Motor leads leave the top of a round knee drive and turn down toward the thigh. They need a cover against knocks, cloth and mud that can be taken off for service. Ten a year for the left leg.

Heights run outward from the frame's flat seat; angles run from straight up the thigh toward the front.

- The seat reaches from the drive to a radius of 61 mm, between -40 and 70 degrees. It has an M3 thread at radius 53.5 mm and 24 degrees.
- The drive is 92 mm across up to a height of 16.35 mm, then 86 mm up to 36.35.
- The leads come out at 0 degrees through a slot 8 mm wide, at heights from 20 to 29 mm, and must leave toward the thigh, below 14 mm.
- The thigh housing is cut away to a radius of 61.3 mm.
- Sun, rain, and bumps on door frames.

The shape is a crescent that fills the seat from -40 to 70 degrees and stands 34.85 mm high, just under the shoulder of the drive. ASA stands the sun, and a printed part suits ten a year. It is printed with its outer face on the bed, so the hollow opens upward.

The inside follows the drive's two diameters with 0.3 mm to spare. The drive itself closes that side, so the hollow needs no inner wall. The outer wall is 2 mm and the roof 3 mm, since the roof meets the door frames. A 3 mm radius rounds its outer edge. From 40 to 70 degrees its inner edge is stepped down by 1.5 mm over a width of 1.7 mm. That leaves 1.5 mm of roof there, but the strip lies sunk between the drive and the full roof, where a door frame doesn't reach it.

A solid block is left round the one M3 screw. Its head sits deep in a 6.5 mm well on 3.85 mm of plastic, so a short screw does. At 0 degrees an opening 19 mm wide and 13.85 mm high lets the leads out toward the thigh.

The model, in OpenSCAD:

```openscad
// Guard left. The origin is on the knee axis, with x up the thigh, y forward and z outward; the frame's seat is at z = 16.15.

$fn = 96;
ARC_FN = 360;  // for the large radii about the knee axis
eps = 0.01;

CLEAR_3 = 3.4;
LEAD_IN = 0.3;
HUB_D = 92;
CAP_D = 86;
BEARING_W = 6.35;
BEARING_Z = 9.5;
BEARING_TOP = BEARING_Z + BEARING_W;
SHIM_T = 0.3;
PLATE_Z = BEARING_TOP + SHIM_T;
GEAR_HOUSING_TOP = 32.5;
GUARD_R = 61;
GUARD_ANGLES = [-40, 70];
GUARD_Z = 51;
GUARD_WALL = 2;
GUARD_SCREW = [53.5, 24];  // radius, angle
GUARD_SEAT_Z = 20;
GUARD_WAY_Z = 30;
GUARD_FILLET = 3;
GUARD_STEP_ANGLE = 40;
GUARD_STEP_W = 2;
GUARD_STEP_DEPTH = 1.5;

function polar(r, angle) = [r * cos(angle), r * sin(angle)];

GUARD_HOLE = polar(GUARD_SCREW[0], GUARD_SCREW[1]);

// Turns a profile (radius, z) about the knee axis from angle a0 to a1.
module sweep(a0, a1) {
    rotate([0, 0, a0])
        rotate_extrude(angle = a1 - a0, $fn = ARC_FN)
            children();
}

module sector(r0, r1, a0, a1, z0, z1) {
    sweep(a0, a1)
        translate([r0, z0])
            square([r1 - r0, z1 - z0]);
}

module hole(point, d, z0, z1) {
    translate([point[0], point[1], z0])
        cylinder(d = d, h = z1 - z0);
}

// The guard's section, with its outer top edge rounded.
module guard_profile() {
    r0 = CAP_D / 2 + LEAD_IN;
    polygon(concat(
        [[r0, PLATE_Z], [GUARD_R, PLATE_Z]],
        [for (i = [0 : 24])
            [GUARD_R - GUARD_FILLET, GUARD_Z - GUARD_FILLET] + polar(GUARD_FILLET, i * 90 / 24)],
        [[r0, GUARD_Z]]
    ));
}

module guard_left() {
    first = GUARD_ANGLES[0];
    last = GUARD_ANGLES[1];
    difference() {
        sweep(first, last) guard_profile();

        hole([0, 0], HUB_D + 2 * LEAD_IN, PLATE_Z - eps, GEAR_HOUSING_TOP + 0.5, $fn = ARC_FN);
        sector(CAP_D / 2, CAP_D / 2 + GUARD_STEP_W, GUARD_STEP_ANGLE, last + 1,
               GUARD_Z - GUARD_STEP_DEPTH, GUARD_Z + eps);
        sector(CAP_D / 2, GUARD_R - GUARD_WALL, first + 3, GUARD_SCREW[1] - 6,
               PLATE_Z - eps, GUARD_Z - GUARD_WALL - 1);
        sector(CAP_D / 2, GUARD_R - GUARD_WALL, GUARD_SCREW[1] + 6, last - 3,
               PLATE_Z - eps, GUARD_Z - GUARD_WALL - 1);
        // the motor's leads leave here
        translate([CAP_D / 2, -9.5, PLATE_Z - eps])
            cube([GUARD_R + 1 - CAP_D / 2, 19, GUARD_WAY_Z - PLATE_Z + eps]);
        hole(GUARD_HOLE, 6.5, GUARD_SEAT_Z, GUARD_Z + eps);
        hole(GUARD_HOLE, CLEAR_3, PLATE_Z - eps, GUARD_Z + eps);
    }
}

guard_left();
```
